In a ball nut, this insert lifts balls out of one turn of the groove, over the shaft's crest and back into the turn before. Sizes are from the nut's axis and the window's middle.
- Window: 13 x 5.5 mm, round-ended, its long axis 34° to the circumference, slanting against the left-hand helix.
- Seats in the nut: two round pockets of 1.7 mm radius, one at each long side of the window, centred 8.6 mm from the axis, 2.7 mm along and 0.8 mm round from the middle, the two offsets running against the window's slant.
- Balls: 3.175 mm, centres at radius 8.3 mm, lead 5 mm.
- Shaft crest: radius 8 mm, turning at up to 1,000 rpm.
- The nut's barrel, radius 13.9 mm, slides into a housing; nothing may stand above it.
- It goes in through a 17.2 mm bore and must keep grease from leaving by the window.
- Balls push it outward and rub its channel.
- Quantity: 60,000 a year.

An S-shaped channel in a part 13 mm long is slow to mill, and 60,000 a year pays for a mould. So it is metal injection moulded in 42CrMo4 and hardened against the balls' rubbing.

The channel is a U of 1.7 mm radius, open toward the shaft, with walls drafted 4° so the core draws. It raises the ball centres by 1.5 mm to radius 9.8, which carries them 0.21 mm clear of the crest. The underside, at radius 8.2 mm, clears the crest by 0.2 mm.

The plug is 0.06 mm smaller than its window at the foot and tapers 0.5° a side, leaving a gap for epoxy that fixes and seals it. Two domed lugs of 1.69 mm radius seat in the nut's pockets; they line up the mouths and stop the plug moving outward. Its top, at radius 13.6 mm, stays 0.3 mm below the barrel. A flat blunts the thin ends of the foot.

The part in FreeCAD (millimetres):

```python
"""Deflector."""

from math import cos, pi, radians, sin, sqrt, tan

import FreeCAD as App
import Part
from FreeCAD import Vector

LEAD = 5
HAND = -1  # single start, left-hand: it is not interchangeable with the right-hand screw of this size
PITCH_R = 8.3  # ball centres
WINDOW_L, WINDOW_W, WINDOW_SLANT = 13, 5.5, 34
# Lead-ins: round channels in the nut that carry on from the deflector's mouths into the groove, each along a tilted circle; their empty ends are the lugs' pockets
LEAD_IN_R, LEAD_IN_TILT, LEAD_IN_AT = 6.5, 7, 38  # the lead-in's circle crosses the ball circle so many degrees from the window's middle, just past the mouth
DEFLECTOR_TOP, DEFLECTOR_BREAK = 13.6, 0.4
DEFLECTOR_PLAY, DRAFT = 0.06, 0.5  # bond line for the epoxy that fixes and seals it in its window
GATE_D, GATE_RING_D, GATE_RING_H = 1.6, 3, 0.2
DEFLECTOR_UNDER, DEFLECTOR_FOOT = 8.2, 7.2  # its underside's radius, and the flat that blunts both ends
MOUTH, LIFT = 35, 1.5  # a ball leaves the groove so many degrees before the middle, and rises so far
CHANNEL_R, CHANNEL_WALL, CHANNEL_DRAFT = 1.7, 2.4, 4
LUG_R, LUG_ANGLE = CHANNEL_R - 0.01, 10

X_AXIS, Z_AXIS = Vector(1, 0, 0), Vector(0, 0, 1)


def ball_centre(angle):
    """A ball's way through the deflector that stands on +X: out of one groove, over the shaft's crest, into the next."""
    t = min(max((angle + MOUTH) / (2 * MOUTH), 0), 1)
    over = pi * t * t * (3 - 2 * t)
    radius = PITCH_R + LIFT * sin(over)
    return Vector(radius * cos(radians(angle)), radius * sin(radians(angle)), HAND * LEAD * (angle / 360 + cos(over) / 2))


def lead_in(side):
    """Centre of the lead-in's circle beside the window that stands on +X; side is 1 above the window, -1 below."""
    frame = App.Placement(Vector(), App.Rotation(X_AXIS, HAND * LEAD_IN_TILT))
    crossing = frame.inverse().multVec(ball_centre(-HAND * side * LEAD_IN_AT))
    centre = Vector(crossing.x - sqrt(LEAD_IN_R**2 - crossing.y**2), 0, crossing.z)
    return frame * App.Placement(centre, App.Rotation())


def slot(x, radius):
    """Outline of the plug at x, before it is slanted."""
    half = (WINDOW_L - WINDOW_W) / 2
    a, b = Vector(x, -half, -radius), Vector(x, half, -radius)
    c, d = Vector(x, half, radius), Vector(x, -half, radius)
    return Part.Wire([
        Part.LineSegment(a, b).toShape(),
        Part.Arc(b, Vector(x, half + radius, 0), c).toShape(),
        Part.LineSegment(c, d).toShape(),
        Part.Arc(d, Vector(x, -half - radius, 0), a).toShape(),
    ])


def barrel(radius):
    """A cylinder round the nut's axis, with its seam on -X, away from the deflector."""
    cylinder = Part.makeCylinder(radius, WINDOW_L, Vector(0, 0, -WINDOW_L / 2))
    return cylinder.rotated(Vector(), Z_AXIS, 180)


def deflector_plug():
    """The deflector before its channel is cut: an oblong plug with two lugs, which seat in the empty ends of the lead-ins and so line up its mouths."""
    radius = (WINDOW_W - DEFLECTOR_PLAY) / 2
    plug = Part.makeLoft([
        slot(DEFLECTOR_FOOT, radius),
        slot(DEFLECTOR_FOOT + DEFLECTOR_TOP, radius - DEFLECTOR_TOP * tan(radians(DRAFT))),
    ], True, True)
    plug = plug.rotated(Vector(), X_AXIS, -HAND * WINDOW_SLANT)
    plug = plug.common(barrel(DEFLECTOR_TOP))
    top = max(plug.Faces, key=lambda face: face.CenterOfMass.x)
    plug = plug.makeChamfer(DEFLECTOR_BREAK, top.Edges)
    for side in (1, -1):
        turn = App.Placement(Vector(), App.Rotation(Z_AXIS, side * HAND * LUG_ANGLE))
        seat = (lead_in(side) * turn).multVec(Vector(LEAD_IN_R, 0, 0))
        tip = Part.makeSphere(LUG_R, seat, X_AXIS, 0, 90, 360)
        shank = Part.makeCylinder(LUG_R, LUG_R, seat - X_AXIS * LUG_R, X_AXIS)
        lug = tip.fuse(shank).rotated(seat, X_AXIS, 90 * (1 + side))  # seam inside the plug
        plug = plug.fuse(lug).removeSplitter()
    plug = plug.cut(barrel(DEFLECTOR_UNDER))
    # ring round the gate
    ring_at = Vector(DEFLECTOR_TOP - GATE_RING_H, 0, 0)
    ring = Part.makeCylinder(GATE_RING_D / 2, 1, ring_at, X_AXIS)
    ring = ring.cut(Part.makeCylinder(GATE_D / 2, 1, ring_at, X_AXIS))
    return plug.cut(ring).removeSplitter()


def return_channel():
    """The S-shaped channel: a U, open toward the shaft, lofted along the balls' way."""
    c, s = cos(radians(CHANNEL_DRAFT)), sin(radians(CHANNEL_DRAFT))
    x, y = CHANNEL_R * c, CHANNEL_R * s
    foot_x, foot_y = x + CHANNEL_WALL * s, y - CHANNEL_WALL * c
    roof = Part.Arc(Vector(x, y, 0), Vector(0, CHANNEL_R, 0), Vector(-x, y, 0)).toShape()
    walls = Part.makePolygon([Vector(-x, y, 0), Vector(-foot_x, foot_y, 0), Vector(foot_x, foot_y, 0), Vector(x, y, 0)])
    section = Part.Wire([roof] + walls.Edges)
    stations = []
    for angle in range(-MOUTH - 20, MOUTH + 21, 5):
        ahead = ball_centre(angle + 0.1) - ball_centre(angle - 0.1)
        across = X_AXIS.cross(ahead)
        turn = App.Rotation(across, ahead.cross(across), ahead, "ZXY")
        stations.append(section.transformed(App.Placement(ball_centre(angle), turn).toMatrix()))
    return Part.makeLoft(stations, True, False, False, 8)


deflector = deflector_plug().cut(return_channel()).removeSplitter()

result = deflector
Part.show(result)
```
